Between the two horizontal plates of a welded robot stand, 164 mm apart, this upright plate runs along the centre line and carries the robot's lengthwise tipping moment, up to 2.4 kN m at either edge. From the bottom plate's middle, that plate reaches ±265 mm and the top plate from -180 to +160 mm; bolt heads stand on the bottom plate at ±230 mm lengthwise and 75 mm to either side, and separate ribs, welded to both faces, take the crosswise load. The stand works indoors on a press, and 300 are made a year.

The moment acts in this plate's own plane, so a single flat plate on edge is the stiffest simple answer. It is 12 mm S235, laser cut, with no bends or holes.

The shape is a trapezium that follows the two plates. It is 506 mm long at the bottom and 324 mm at the top, where it runs from -172 to +152 mm to stay under the offset top plate. It stops 12 mm short of the bottom plate's ends and 8 mm short of the top's, which leaves a ledge for the fillet welds to turn the corner.

The short top edge is the weakest section. There the bending stress is 2 400 000 / (12 × 324² / 6) = 11 MPa. The bolts are 69 mm from its faces, so a socket fits beside it.

The model, in build123d:

```python
"""Riser web."""

from build123d import *

X, Y, Z = Vector(1, 0, 0), Vector(0, 1, 0), Vector(0, 0, 1)


def pair(middle, half):
    return [middle - half, middle + half]


FOOT_L = 340
RISER_BASE_L = 530
RISER_T = 18
RISER_H = 200
RISER_RIB_T = 12
RISER_SHIFT = -10
SKETCH_PLANE = {"x": (Plane.YZ, 1, X), "y": (Plane.XZ, -1, Y), "z": (Plane.XY, 1, Z)}


def outline(corners):
    """A sketch from corners (u, v) or (u, v, radius)."""
    with BuildSketch() as sketch:
        Polygon(*[c[:2] for c in corners], align=None)
        for u, v, radius in (c for c in corners if len(c) > 2):
            fillet(sketch.vertices().sort_by_distance((u, v, 0))[0], radius)
    return sketch.sketch


def prism(axis, span, shape, mode=Mode.ADD):
    """Extrudes a sketch, or a list of corners, along an axis; its u and v are the other two axes in their order."""
    plane, sign, way = SKETCH_PLANE[axis]
    sketch = outline(shape) if isinstance(shape, list) else shape
    extrude(plane.offset(sign * min(span)) * sketch, amount=max(span) - min(span), dir=way, mode=mode)


high, low_half, top_half = RISER_H - 2 * RISER_T, RISER_BASE_L / 2 - 12, FOOT_L / 2 - 8
with BuildPart() as web:
    prism("y", pair(0, RISER_RIB_T / 2), [(-low_half, 0), (low_half, 0), (RISER_SHIFT + top_half, high), (RISER_SHIFT - top_half, high)])

result = web.part
```
